The lever of a block clamp swings through 25 degrees on this pin, thousands of times, and never needs to come off. The pin passes through two 6 mm steel cheeks, 33.6 mm over their outer faces, and through a 20 mm wide square tube with 2 mm walls that floats between them with 0.8 mm free on each side. All the holes are 8.1 mm. Lifting loads the pin with about 500 N, and the lever's opening stop with up to 2 kN. The tube must stay free to swing after the pin is fixed. Cheeks and tube are already painted when it goes in, by hand, from one side. Wet and gritty surroundings; 4,000 a year.

A permanent pivot between painted parts calls for a fastening that closes cold and with little force. This is a semi-tubular rivet, cold headed in C10C steel and zinc plated.

The shank is 8 mm, 0.1 mm under the holes. In double shear 2 kN gives 2,000 / (2 x 50) = 20 MPa. The domed head is 15 mm across and 3.5 mm high.

The other end has a 6 mm bore, so only a 1 mm wall has to roll over, into a rim 12 mm across and 1.5 mm high. With its drill point, the bore ends under 3 mm inside the 6 mm cheek, so the shank is solid where it is sheared between cheek and tube.

Head and rim close on the cheeks' 33.6 mm and not on the tube, which keeps its side play and swings freely.

CAD program (FreeCAD, mm):

```python
"""Rivet. Semi-tubular rivet with its tail rolled over; given a tail's length, as it is before setting. Origin: under the head."""

from math import atan2, degrees, radians, tan

import FreeCAD as App
import Part
from FreeCAD import Vector

YOKE_T = 6
HANDLE_D = 21.3
WELD_GAP = 0.15
RIM_D, RIM_H, RIM_R, TAIL_BORE, TAIL_DEPTH = 12, 1.5, 1.3, 6, 1  # the rivet's rolled end
RIVET_D = 8
RIVET_HEAD_D = 15
RIVET_HEAD_H = 3.5
YOKE_IN = HANDLE_D + 2 * WELD_GAP
YOKE_W = YOKE_IN + 2 * YOKE_T
DRILL_CONE = 1 / 2 / tan(radians(118 / 2))  # height of a drill's point, in diameters
tail = 0

head_r = ((RIVET_HEAD_D / 2) ** 2 + RIVET_HEAD_H**2) / (2 * RIVET_HEAD_H)  # the head's sphere
mid = atan2(RIVET_HEAD_H, RIVET_HEAD_D / 2)  # half the angle of the head's arc

head = Part.makeSphere(
    head_r,
    Vector(0, 0, head_r - RIVET_HEAD_H),
    Vector(0, 0, 1),
    -90,
    degrees(2 * mid) - 90,
    360,
)
rivet = head.fuse(Part.makeCylinder(RIVET_D / 2, YOKE_W + tail))

floor = YOKE_W - TAIL_DEPTH
point_h = DRILL_CONE * TAIL_BORE
bore = Part.makeCylinder(TAIL_BORE / 2, TAIL_DEPTH + tail, Vector(0, 0, floor)).fuse(
    Part.makeCone(0, TAIL_BORE / 2, point_h, Vector(0, 0, floor - point_h))
)
rivet = rivet.cut(bore)

if not tail:
    base = Vector(0, 0, YOKE_W)
    rim = Part.makeCylinder(RIM_D / 2, RIM_H, base).cut(
        Part.makeCylinder(TAIL_BORE / 2, RIM_H, base)
    )
    top_edges = [e for e in rim.Edges if e.BoundBox.ZMin > YOKE_W + RIM_H / 2]
    rim = rim.makeFillet(RIM_R, top_edges)
    rivet = rivet.fuse(rim)

result = rivet.removeSplitter()
Part.show(result)
```
